- Needed: 100 a year, for the spine of a survey drone.
- Job: carry a satellite antenna, and hold down and support the rear edge of a removable hatch just ahead of it.
- Datum: x aft from the nose, y right, z up.
- Antenna: upright at x 416, y 0, base at z 358; 22 g, 86 mm tall. Its 12 mm long SMA stud needs a 6.5 mm hole, a 3 mm panel and room for a 10 mm nut below.
- Hull: two 1.2 mm halves meeting at y 0, crown at about z 357. A 22.2 mm hole at x 416 gives access to the outside.
- Hatch: its opening ends at x 403. A 10 x 3 mm magnet in the hatch has its lower face at (391, 0, 351). The hatch is 1.2 mm thick and flush with the hull, with a 0.4 mm gap round it.
- Sill rails: one on each side of the opening; they carry on the hatch's rear ledge from y 22 and y -22 outward.
- Load: about 3 N upward at that magnet in flight, more when the hatch is pulled off.
- Outdoors, dry, in sun.

Antenna and hatch catch lie only 25 mm apart, so one sintered PA12 fitting serves both and needs no mould.

A 22 mm round seat passes through the crown and gives the antenna a flat face at z 358. It is 6 mm deep, but a 16 mm recess from below leaves the 3 mm panel that the stud needs, with room for its nut.

Under the skin, a 2 mm band 40 mm wide runs from x 403 to 440. It is bonded to both halves, so it also straps the hull's seam beside the hole.

Ahead of it an arm carries a 10.1 mm pocket, 3 mm deep, for the mating magnet. An upright web ties the arm to the band. The touching magnets hold the hatch level with the hull. A thin ledge reaches 3.6 mm under its rear edge, up to 0.3 mm below it, and stops it from being pushed in.

The piece is printed upright, then filled and painted because the seat shows.

The part in build123d (millimetres):

```python
"""Front antenna seat. It also holds the battery hatch's top magnet and rear ledge."""

import math
from bisect import bisect
from functools import cache
from build123d import *

HULL_WALL = 1.2
RIB = 1.2
GAP = 0.4
LEDGE = 4
BOND = 0.1
GLUE = 0.15
DRAFT = math.tan(math.radians(1.5))  # of the hull's halves, which part on the centre plane
HULL = ((0, 9, 213, 231, 2), (15, 22, 202, 251, 2), (50, 45, 182, 281, 2.1), (110, 69, 156, 310, 2.2), (200, 92, 132, 338, 2.4), (320, 106, 120, 355, 2.5), (450, 108, 119, 357, 2.55),
        (600, 100, 125, 346, 2.65), (750, 85, 138, 321, 2.7), (900, 66, 158, 296, 2.7), (1000, 55, 170, 292, 2.7), (1100, 48, 181, 302, 2.7), (1200, 44, 190, 311, 2.8), (1280, 40, 198, 306, 2.6), (1355, 35, 205, 275, 2))
DOUBLER = 2
HATCH_SEAM, SEAM_SILL, WINDOW_CORNER = ((305, 272), (268, 376)), 280, 10.5
SEAM_WAY = Vector(HATCH_SEAM[1][0] - HATCH_SEAM[0][0], 0, HATCH_SEAM[1][1] - HATCH_SEAM[0][1]).normalized()
TOP_OPENING = ((28, 342, 0), (94, 254), (HATCH_SEAM[0][0] + (SEAM_SILL - HATCH_SEAM[0][1]) * SEAM_WAY.X / SEAM_WAY.Z, SEAM_SILL, 0), HATCH_SEAM[0], (403, 272), (403, 376, 0), (28, 376, 0))
OPENING_END, SILL, SILL_LAND = TOP_OPENING[4][0], (108, 412, 22), 6  # a sill rail's ends, and the y at which it stops on the crown; the ledge's land on the skin
HATCH_CATCHES, MAGNET = ((86, 0, 291.5), (391, 0, 351), (330, -92, 282), (330, 92, 282)), (10, 3)  # the last three hold the battery hatch
FRONT_ANTENNA, MAST, REAR_ANTENNA = (416, 358), (557, 352), (899, 298)  # x, seat
SEAT_DEPTH, LIGHTS, LIGHT_RISE = 6, (636, 664), 2
FRONT_SEAT, MAST_SEAT, LIGHT_SEAT, REAR_SEAT = 22, 36, 14, 24  # they stand through the hull's crown
SMA_PANEL = 3
SMA_HOLE = 6.5
Y = Vector(0, 1, 0)
Z = Vector(0, 0, 1)
CUT = Mode.SUBTRACT


def slab(x0, x1, y0, y1, z0, z1):
    return Solid.make_box(abs(x1 - x0), abs(y1 - y0), abs(z1 - z0), Plane((min(x0, x1), min(y0, y1), min(z0, z1))))


def rod(at, way, d, start, end):
    """A cylinder on the line through at, from start to end along way."""
    way = Vector(way).normalized()
    return Solid.make_cylinder(d / 2, abs(end - start), Plane(Vector(at) + way * min(start, end), z_dir=way))


def side_outline(corners, radius=0, grow=0):
    """A face in side view. A corner is x, z, and may give its own radius; radii over 5 grow with the outline."""
    with BuildSketch(Plane.XZ) as outline:
        with BuildLine():
            Polyline(*(c[:2] for c in corners), close=True)
        make_face()
        if grow:
            offset(amount=grow, kind=Kind.INTERSECTION)
        for x, z, *own in corners:
            if size := own[0] if own else radius:
                fillet(outline.vertices().sort_by_distance((x, z, 0))[0], max(size + grow * (size > 5), 1))
    return outline.sketch.face()


def side_prism(corners, y0, y1, radius=0, grow=0):
    """An outline in side view, drawn across the aircraft."""
    return Solid.extrude(Pos(0, min(y0, y1)) * side_outline(corners, radius, grow), Y * abs(y1 - y0))


def row_at(rows, x):
    """The sizes at x, on curves that pass through the rows and never overshoot them."""
    run = lambda v: math.sqrt(v - rows[0][0] + 3)
    steps = [run(b[0]) - run(a[0]) for a, b in zip(rows, rows[1:])]
    rates = [[(v - u) / h for u, v in zip(a[1:], b[1:])] for a, b, h in zip(rows, rows[1:], steps)]
    slopes = [rates[0], *([2 * p * q / (p + q) if p * q > 0 else 0 for p, q in zip(a, b)] for a, b in zip(rates, rates[1:])), rates[-1]]
    k = min(max(bisect([r[0] for r in rows], x) - 1, 0), len(steps) - 1)
    h, t = steps[k], (run(x) - run(rows[k][0])) / steps[k]
    return [(1 + 2 * t) * (1 - t) ** 2 * a + t * (1 - t) ** 2 * h * p + t * t * (3 - 2 * t) * b + t * t * (t - 1) * h * q for a, b, p, q in zip(rows[k][1:], rows[k + 1][1:], slopes[k], slopes[k + 1])]


def sizes_at(rows, x, inset=0):
    """Half width, underside, top, fullness and widest line of the section at x, inset from its outside."""
    here, ahead = row_at(rows, x), row_at(rows, x + 1)
    half, low, high = (here[i] + way * inset * math.hypot(1, ahead[i] - here[i]) for i, way in enumerate((-1, 1, -1)))
    squarer = inset / (half + (high - low) / 2) * 2 * (1 - 2 ** (1 / here[3] - 0.5)) / math.log(2) * (rows is HULL)  # keeps a formed wall even round the corners
    return half, low, high, 1 / (1 / here[3] - squarer), here[4] if len(here) > 4 else (low + high) / 2


def girth(rows, x, inset=0, count=24):
    """Points round the section at x, from the right side over the top and back to the first."""
    (half, low, high, n, mid), points = sizes_at(rows, x, inset), []
    for k in range(count + 1):
        c, s = math.cos(2 * math.pi * k / count), math.sin(2 * math.pi * k / count)
        r = (abs(c) ** n + abs(s) ** n) ** (-1 / n)
        lean = DRAFT * half * r * abs(c) * (rows is HULL)
        points.append(Vector(x, half * r * c, mid + ((high - mid if s > 0 else mid - low) - lean) * r * s))
    return points


def section(rows, x, inset=0):
    points = girth(rows, x, inset)
    return Wire([Edge.make_spline(p, [Z * (p[1].Z - p[0].Z), Z * (p[-1].Z - p[-2].Z)], parameters=list(range(13)), scale=False) for p in (points[:13], points[12:])])


def stations(rows, x0, x1):
    """The sections crowd toward the nose."""
    a, b = (math.sqrt(x - rows[0][0] + 3) for x in (x0, x1))
    count = max(round((b - a) * (1.5 if rows is HULL and x1 > 200 else 2.5)), round((x1 - x0) / 18) * (x0 > 1000), 7)
    return [(a + (b - a) * k / count) ** 2 - 3 + rows[0][0] for k in range(count + 1)]


@cache
def body(rows, x0, x1, inset=0):
    """The fuselage from x0 to x1, inset from its outside."""
    return Solid.make_loft([section(rows, x, inset) for x in stations(rows, x0, x1)])


def hull_z(x, y, side):
    half, low, high, n, mid = sizes_at(HULL, x)
    return mid + side * (high - mid - DRAFT * abs(y)) * (1 - abs(y / half) ** n) ** (1 / n)


def cut_each(*groups):
    for tools in groups:
        if tools:
            add(list(tools), mode=CUT)


top_opening = lambda grow: side_prism(TOP_OPENING, -130, 130, WINDOW_CORNER if grow <= 0 else 4, grow)
lining = lambda x0, x1, more=0: body(HULL, x0, x1, HULL_WALL + GLUE + more)
antenna_hole = lambda x, z: rod((x, 0, z), Z, SMA_HOLE, -10, 1) + rod((x, 0, z), Z, 16, -10, -SMA_PANEL)
crown = lambda x, side=1: Vector(x, 0, hull_z(x, 0, side))
SPINE_SEATS = ((*FRONT_ANTENNA, FRONT_SEAT), (*MAST, MAST_SEAT), *((x, crown(x).Z + LIGHT_RISE, LIGHT_SEAT) for x in LIGHTS), (*REAR_ANTENNA, REAR_SEAT))


def fitting(x0, x1, blocks):
    """What of the blocks lies inside the hull between x0 and x1."""
    with BuildPart() as piece:
        for block in blocks:
            add(block)
        add(lining(x0, x1), mode=Mode.INTERSECT)
    return piece.part


def strap(x0, x1, half, z0, z1, thick=DOUBLER):
    """A band along the inside of the skin."""
    return slab(x0, x1, -half, half, z0, z1) - lining(x0 - 5, x1 + 5, thick)


def ledge(x0, x1, y0=-130, y1=130):
    """The band just under the top hatches' edges."""
    with BuildPart() as band:
        add(top_opening(SILL_LAND) & slab(x0, x1, y0, y1, 200, 365))
        cut_each([top_opening(-LEDGE)], [lining(x0 - 5, x1 + 5, RIB)], [top_opening(0) - lining(x0 - 5, x1 + 5, GLUE)])
    return band.part


def catch(at, x0, x1):
    """A magnet's seat, and the arm that reaches it."""
    return [rod(at, Z, MAGNET[0] + 6, -MAGNET[1] - 1.5, 0), slab(x0, x1, -5, 5, at[2] - MAGNET[1] - 1, at[2] - 0.5)]


magnet_hole = lambda at: rod(at, Z, MAGNET[0] + BOND, -MAGNET[1], 1)
spine_seat = lambda x, z, d: rod((x, 0, z), Z, d, -SEAT_DEPTH, 0)

x, at = FRONT_ANTENNA[0], HATCH_CATCHES[1]
with BuildPart() as seat:
    add(fitting(at[0] - 12, x + 30, [strap(OPENING_END, x + 24, 20, 330, 380), *catch(at, at[0], at[0] + 13), slab(at[0] + 8.5, at[0] + 13, -4, 4, at[2] - 2, 380), ledge(at[0], x, GAP - SILL[2], SILL[2] - GAP)]))
    add(spine_seat(*SPINE_SEATS[0]))
    add([antenna_hole(*FRONT_ANTENNA), magnet_hole(at)], mode=CUT)

result = seat.part
```
